At each end of a slotted air cylinder, the flexible belt that seals the slot runs out into a trough in the end cover and has to be held there. Positions are from the cover's joint face, heights from the base.
- Trough: 12 mm wide, floor at 32.95, open at the top. In its middle the belt lies on a bed curved to 12.5 mm radius, with its crown at 34. The trough is closed 29 mm from the joint.
- Belt: 10 mm wide at its lips, about 6.5 mm near its top, which is at 37.1. Two slots along its middle, 3.4 mm wide and 6.4 mm long, let the screws at 7 and 16 mm through.
- M3 tapped holes in the bed at 7 and 16 mm. The outer one holds this part; the screw at 7 mm comes later and also holds a dust band.
- The dust band lies flat across the top at 39, so nothing may stand above that.
- Make 4,000 a year.

Holding the belt means squeezing it evenly without cutting it, so the clamp is a small saddle with a channel in the belt's own shape. In acetal it is moulded in one shot, parted at the feet, with the core forming the channel and 1° of draft outside.

The channel's roof is at 36.75, which squeezes the belt by 0.35 mm, about 11% of its 3.1 mm thickness. The channel narrows from 10.1 mm at the feet to 7 mm at the roof.

The block is 21 mm long and 11.6 mm wide, so it drops into the trough with 0.2 mm a side. Its top is level with 39 and carries the dust band. That leaves 2.25 mm over the belt, enough to sink a countersunk M3 head at 16 mm. The hole at 7 mm is plain. The side walls are only about 0.75 mm at the feet, but the trough backs them.

CAD program (CadQuery, mm):

```python
"""Belt clamp."""

import cadquery as cq

AXIS_Z = 21.5
PLAY = 0.05  # between machined faces
LOOSE = 0.2  # a side, between extruded or moulded faces
SQUEEZE = 0.35  # of clamped rubber
M3_CLEAR = 3.4
BARREL_TOP_Z = 39
SLOT_WIDTH = 7
BELT_WIDTH = 10
BELT_TOP = 15.6
COVER_LENGTH = 30
TROUGH_WIDTH = 12
TROUGH_Z = 32.95
BAND_SCREW_X = -7
BELT_SCREW_X = -16
BELT_CLAMP_LENGTH = 21
M3_HEAD_D = 6.72
DRAFT = 1


def both_sides(points):
    """The right half of an outline, and its mirror image."""
    return points + [(-y, z) for y, z in reversed(points)]


def belt_clamp_channel():
    """Lower than the belt, which it squeezes."""
    points = both_sides([(BELT_WIDTH / 2 + PLAY, TROUGH_Z), (SLOT_WIDTH / 2, AXIS_Z + BELT_TOP - SQUEEZE)])
    return cq.Workplane("YZ").polyline(points).close().extrude(-COVER_LENGTH)


clamp = (
    cq.Workplane("XY", origin=(-BELT_CLAMP_LENGTH / 2 - LOOSE, 0, TROUGH_Z))
    .rect(BELT_CLAMP_LENGTH, TROUGH_WIDTH - 2 * LOOSE)
    .extrude(BARREL_TOP_Z - TROUGH_Z, taper=DRAFT)
    .cut(belt_clamp_channel())
    .copyWorkplane(cq.Workplane("XY", origin=(0, 0, BARREL_TOP_Z)))
    .pushPoints([(BAND_SCREW_X, 0)])
    .hole(M3_CLEAR)
    .pushPoints([(BELT_SCREW_X, 0)])
    .cskHole(M3_CLEAR, M3_HEAD_D, 90)
)

result = clamp
```
